- Fixed end of the friction stack in a spring-closed motor brake; the last lining presses against it.
- Lining: ring 39.6 outside, 32 inside, pressed with 80 N; it brings 0.5 N m at a friction value of 0.35.
- Three M2.5 button-head screws at radius 22.6, at 30, 150 and 270 degrees, clamp the plate on spacers 4.4 mm in diameter. Heads are 4.7 across and 1.4 high.
- Hub with teeth, 21.5 mm across, turns through the centre.
- Room: housing bore 51 mm; 4.8 mm along the shaft from the lining's face to the stator's coil insulator, screw heads included.
- The lining's face must be flat, since the brake opens by only 0.2 mm over four faces.
- Dry and hot inside the motor. 20,000 a year.

The face has to stay flat under 80 N between three screws, and there are 4.8 mm in which to do it. I take DC01 strip of 2 mm, blank it and grind both faces to 1.9 mm. Taken as a beam 39 mm long between two screws and 13 mm wide, with a third of the load at its middle, it bends by 0.02 mm. With the screw heads it uses 3.3 mm, so 1.5 mm stays free to the insulator.

The outside is 50 mm, 0.5 mm clear of the housing, and just covers the screw heads. The 24 mm bore passes the hub's teeth with 1.2 mm to spare.

The screw holes are 2.7 mm and leave only 1.05 mm of metal to the rim. That is less than the plate's thickness, and punching would bulge the edge, so they are drilled after blanking. Nickel plating keeps rust off the friction face.

The part in CadQuery (millimetres):

```python
"""Brake plate."""

import cadquery as cq

M25_CLEAR = 2.7
BRAKE_D = 50
BRAKE_SCREW_R, BRAKE_SCREW_ANGLES = 22.6, (30, 150, 270)
FIXED_T = 1.9
FIXED_BORE = 24

result = (
    cq.Workplane("XY")
    .circle(BRAKE_D / 2)
    .circle(FIXED_BORE / 2)
    .polarArray(BRAKE_SCREW_R, BRAKE_SCREW_ANGLES[0], 360, 3)
    .circle(M25_CLEAR / 2)
    .extrude(FIXED_T)
)
```
